Cover for the fixed drive case of a waterjet cutting head. X runs from the head's turning axis toward the motor, Z up from the case's top.
- Case: 188 x 130 mm, centred at X 26.5, with M6 threads 162 x 110 apart and 5 mm dowels at (-23.5, -58) and (76.5, 58). Gasket 0.5 mm.
- Slip ring on the axis: 66 mm across, top at Z 92.
- Motor: 60 mm square at X 70.25, top at Z 138, its plugs at Y -34.5 and the slip ring's at Y -44. A cap on Z 106 closes over it, with M5 screws 72 x 72 apart.
- Tube bearing on the axis: 24 x 7 mm, Z 100.5 to 107.5.
- Post on Z 106, screwed from inside: M4 at Y -22.5, X ±4.25 and ±21.25; 4 mm dowels at X ±12.75. It brings 4 N m.
- IP65 in garnet mist. 200 a year.

The cover is a housing and also a bearing support, so it is milled from solid 6061-T6. At 200 a year a casting pattern isn't needed.

The walls are 5 mm. The roof is an 18 mm deck, thick enough for the cap's M5 threads to stay blind, so they open no way into the drive. Its underside lies at Z 88 and the slip ring reaches Z 92, so a 72 mm recess is cut above the ring. That leaves 8.5 mm of roof. A boss 1.5 mm high lets the 7 mm bearing seat keep a 3 mm shoulder under it.

The motor stands through a 62 x 100 mm opening, which also gives access to the plugs. The 6.6 mm screw holes would let the cover shift 0.3 mm each way, so reamed dowel holes put the bearing on the axis. The post's screws pierce the roof inside the recess, and each hole has a 6.5 mm counterbore for an O-ring.

The part in FreeCAD (millimetres):

```python
"""C cover. Z 0 is its underside, which the gasket holds 0.5 mm above the case's top."""

import math
import FreeCAD as App
import Part
from FreeCAD import Vector

PITCH = {3: 0.5, 4: 0.7, 5: 0.8, 6: 1, 8: 1.25}
TAP_DRILL = {3: 2.5, 4: 3.3, 5: 4.2, 6: 5, 8: 6.8}
TAP_DEPTH, RUN_OUT = {3: 10, 4: 11.5, 5: 13, 6: 15, 8: 18}, 3  # blind threads, and the pitches that the drill goes deeper
DRILL_POINT = math.tan(math.radians(31)) / 2  # length of a 118 degree point, in diameters
CLEAR = {3: 3.4, 4: 4.5, 5: 5.5, 6: 6.6}
LEAD_IN = 0.5
DOWEL_FIT, REAM_RUN_OUT = 0.02, 1  # dowel holes are reamed this much under or over
GASKET = 0.5
ROUND = 1
CASE_L, CASE_W, CASE_H, CASE_R, CASE_X, CASE_Z = 188, 130, 46, 22, 26.5, 311
CASE_TOP_Z = CASE_Z + CASE_H
COVER_L, COVER_W, COVER_R, COVER_TOP_Z = 173, 113, 30, 463
COVER_Z = CASE_TOP_Z + GASKET
COVER_H = COVER_TOP_Z - COVER_Z
FLANGE_H, FLANGE_BLEND = 32, 2.3
COVER_WALL, COVER_DECK, COVER_ROOF, SLIP_ROOM_D = 5, 18, 8.5, 72  # the deck is recessed over the slip ring
MOTOR_ROOM = (62, 100, 18)  # for the motor, its plugs and the cables behind it
COVER_SCREWS = [(CASE_X + i * 81, j * 55) for i in (-1, 1) for j in (-1, 1)]
COVER_DOWELS, COVER_PIN = [(CASE_X + i * 50, i * 58) for i in (-1, 1)], (5, 16)  # hold the guide bearing on the C axis
GUIDE_D = 24
GUIDE_W = 7
HOUSING_FIT = 0.008
GUIDE_SEAT_D, GUIDE_SHOULDER_D = GUIDE_D - HOUSING_FIT, 21
GUIDE_BOSS_D, GUIDE_BOSS_H, GUIDE_BLEND = 31, 1.5, 0.4
C_MOTOR_X = 70.25  # the motor's axis
CAP_SCREWS = [(i * 36, j * 36) for i in (-1, 1) for j in (-1, 1)]
POST_FRONT = -18
POST_BACK = -27
POST_PITCH, POST_PIN = 8.5, (4, 10)  # screws and dowels stand in one row along the foot
POST_RECESS = (6.5, 0.75)
POST_SCREWS, POST_DOWELS = [[(k * POST_PITCH, (POST_FRONT + POST_BACK) / 2) for k in row] for row in ((-2.5, -0.5, 0.5, 2.5), (-1.5, 1.5))]
UP, DOWN = Vector(0, 0, 1), Vector(0, 0, -1)


def at(points, z=0):
    return [Vector(x, y, z) for x, y in points]


def bore(places, d, depth, way=DOWN):
    """Holes that start at each place and go down, unless another way is given."""
    return [Part.makeCylinder(d / 2, depth, place, way) for place in places]


def seat(places, d, depth):
    """A bore with a lead-in."""
    r = d / 2
    return bore(places, d, depth) + [Part.makeCone(r + LEAD_IN, r, LEAD_IN, place, DOWN) for place in places]


def blind(places, d, depth, drill, run_out, way=DOWN):
    """A tapped or reamed hole over the deeper one of its drill."""
    end = depth + run_out
    points = [Part.makeCone(drill / 2, 0, DRILL_POINT * drill, place + way * end, way) for place in places]
    return bore(places, d, depth, way) + bore(places, drill, end, way) + points


def tapped(places, m):
    return blind(places, m, TAP_DEPTH[m], TAP_DRILL[m], RUN_OUT * PITCH[m])


def reamed(places, d, depth, way=DOWN):
    return blind(places, d, depth, ream_drill(d), REAM_RUN_OUT, way)


def tight(pin):
    """Diameter and depth of the hole that a dowel is pressed into."""
    return pin[0] - DOWEL_FIT, pin[1] / 2


def sliding(pin):
    """The same for the hole that slides over its other half."""
    return pin[0] + DOWEL_FIT, pin[1] / 2 + REAM_RUN_OUT


def ream_drill(d):
    return round(d - 0.2, 1)


def rounded_block(x, length, width, r, height):
    """A block on the XY plane, centred on (x, 0), with round upright edges."""
    block = Part.makeBox(length, width, height, Vector(x - length / 2, -width / 2, 0))
    return block.makeFillet(r, [e for e in block.Edges if e.BoundBox.ZLength > height / 2])


def cover_block(height, inset=0):
    return rounded_block(CASE_X, COVER_L - 2 * inset, COVER_W - 2 * inset, COVER_R - inset, height)


def rim(shape, z):
    """The edges that lie at height z."""
    return [e for e in shape.Edges if abs(e.CenterOfMass.z - z) < 1e-4]


def foot(shape, z):
    """The edges where something stands on the flat face at height z."""
    edges = []
    for face in shape.Faces:
        if isinstance(face.Surface, Part.Plane) and abs(face.CenterOfMass.z - z) < 1e-4:
            outer = face.OuterWire
            for wire in face.Wires:
                if not wire.isSame(outer):
                    edges += wire.Edges
    return edges


top = COVER_H + GUIDE_BOSS_H

# Flange and body
cover = rounded_block(CASE_X, CASE_L, CASE_W, CASE_R, FLANGE_H)
cover = cover.makeFillet(ROUND, rim(cover, FLANGE_H))
cover = cover.fuse(cover_block(COVER_H)).removeSplitter()
cover = cover.makeFillet(FLANGE_BLEND, foot(cover, FLANGE_H))
cover = cover.makeFillet(ROUND, rim(cover, COVER_H))

# Guide boss
cover = cover.fuse(Part.makeCylinder(GUIDE_BOSS_D / 2, GUIDE_BOSS_H, Vector(0, 0, COVER_H))).removeSplitter()
cover = cover.makeFillet(ROUND, rim(cover, top))
cover = cover.makeFillet(GUIDE_BLEND, foot(cover, COVER_H))

# Rooms
cover = cover.cut(cover_block(COVER_H - COVER_DECK, COVER_WALL))
cover = cover.cut(Part.makeCylinder(SLIP_ROOM_D / 2, COVER_H - COVER_ROOF))
cover = cover.cut(rounded_block(C_MOTOR_X, *MOTOR_ROOM, top))

# Bearing seat and holes
cover = cover.cut(seat([Vector(0, 0, top)], GUIDE_SEAT_D, GUIDE_W))
cover = cover.cut(bore([Vector(0, 0, top)], GUIDE_SHOULDER_D, top))
cover = cover.cut(bore(at(COVER_SCREWS, FLANGE_H), CLEAR[6], FLANGE_H))
cover = cover.cut(tapped(at([(C_MOTOR_X + x, y) for x, y in CAP_SCREWS], COVER_H), 5))
cover = cover.cut(bore(at(POST_SCREWS, COVER_H), CLEAR[4], COVER_ROOF))
cover = cover.cut(bore(at(POST_SCREWS, COVER_H), *POST_RECESS))
cover = cover.cut(reamed(at(COVER_DOWELS), *sliding(COVER_PIN), UP))
cover = cover.cut(reamed(at(POST_DOWELS, COVER_H), *tight(POST_PIN)))

result = cover.removeSplitter()
Part.show(result)
```
